- Protects the safety scanner at each rear corner of a driverless truck from posts and pallet feet. The truck weighs 2.85 t laden; no impact force has been set.
- Datum: x from the leg's centreline, y forward from the truck's rear, z from the floor.
- Mounts against an upright face at y 116.1, with two M8 screws coming from the front at x ±35, z 35.
- Scanner: hangs from above on an axis at x 0, y 60. It is 76 mm across at its lower end, z 62, and widens to 92 mm at z 87. It must not be touched.
- The scanner sweeps level at z 115; keep everything below z 90.
- Room: 59 mm each side of the centreline, nothing behind y 0, at least 12 mm off the floor.
- Visible, indoors, 80 a year.

A guard that takes knocks for a scanner should be a solid lump, and at 80 a year that means milling it from aluminium bar. 6061-T6 machines quickly and needs no paint.

The block is 116 mm wide and 116 mm deep, from z 14 up to 80 at the mounting face. Its rear corners are cut at 45° by 16 mm, so a post slides off instead of catching. The top falls 12° toward the rear, which takes a second set-up on an angle plate.

A round well, 96 mm across with its floor at z 54, takes the scanner's lower end. It leaves 8 mm below the scanner and nearly 5 mm around it at the well's highest edge. The side walls are still 10 mm thick at their thinnest.

The two M8 threads are 16 mm deep, twice their diameter, as aluminium needs. They lie 15 mm below the well's floor, so hole and well never meet.

The part in build123d (millimetres):

```python
"""Corner guard."""

from build123d import *

X, Y, Z = Vector(1, 0, 0), Vector(0, 1, 0), Vector(0, 0, 1)
FOOTED = (Align.CENTER, Align.CENTER, Align.MIN)
T2 = 1.9
PITCH = {3: 0.5, 4: 0.7, 5: 0.8, 6: 1, 8: 1.25, 10: 1.5, 12: 1.75, 14: 1.5, 16: 2}
BAY_Y = 118
SCANNER_Y = 60
GUARD_ZS, GUARD_SLOPE, GUARD_SCREWS = (14, 80), 12, [(-35, 35), (35, 35)]


def aim(at, way=Z, across=None):
    """The place whose z axis points along way."""
    way = Vector(way).normalized()
    return Plane(at, x_dir=across or (X if abs(way.X) < 1e-6 else Z), z_dir=way).location


def outline(corners, radius=0, plane=Plane.XY):
    """A polygon with rounded corners; a corner's third number is its own radius."""
    with BuildSketch() as sketch:
        Polygon(*[c[:2] for c in corners], align=None)
        for c in corners:
            if r := c[2] if len(c) > 2 else radius:
                fillet(sketch.vertices().sort_by_distance((*c[:2], 0))[0], r)
    return plane * sketch.sketch


def mirrored(half):
    """The whole of an outline whose right half is given."""
    return [*half, *[(-c[0], *c[1:]) for c in reversed(half)]]


def peg(d, starts, way, length, mode=Mode.ADD):
    with Locations(*[aim(at, way) for at in starts]):
        Cylinder(d / 2, length, align=FOOTED, mode=mode)


def drill(d, starts, way, depth):
    peg(d, starts, way, depth, Mode.SUBTRACT)


def blind(d, starts, way, depth):
    """A drilled hole that ends in the drill's point."""
    drill(d, starts, way, depth)
    with Locations(*[aim(Vector(at) + way * depth, way) for at in starts]):
        Cone(d / 2, 0, 0.3 * d, align=FOOTED, mode=Mode.SUBTRACT)


def tap(d, starts, way, depth):
    """A blind thread, drilled three pitches deeper."""
    blind(round(d - PITCH[d], 1), starts, way, depth + 3 * PITCH[d])
    drill(d, starts, way, depth)


GUARD_PLAN = mirrored([(42, 0, 6), (58, 16, 6), (58, BAY_Y - T2, 2)])
GUARD_WELL = (96, 54)  # diameter and floor
GUARD_TOP = Plane((0, BAY_Y - T2, GUARD_ZS[1]), x_dir=X, z_dir=Z.rotate(Axis.X, GUARD_SLOPE))

z0, z1 = GUARD_ZS
with BuildPart() as part:
    extrude(outline(GUARD_PLAN, plane=Plane.XY.offset(z0)), amount=z1 - z0, dir=Z)
    split(bisect_by=GUARD_TOP, keep=Keep.BOTTOM)
    drill(GUARD_WELL[0], [(0, SCANNER_Y, GUARD_WELL[1])], Z, z1)
    tap(8, [(x, BAY_Y - T2, z) for x, z in GUARD_SCREWS], -Y, 16)

result = part.part
```
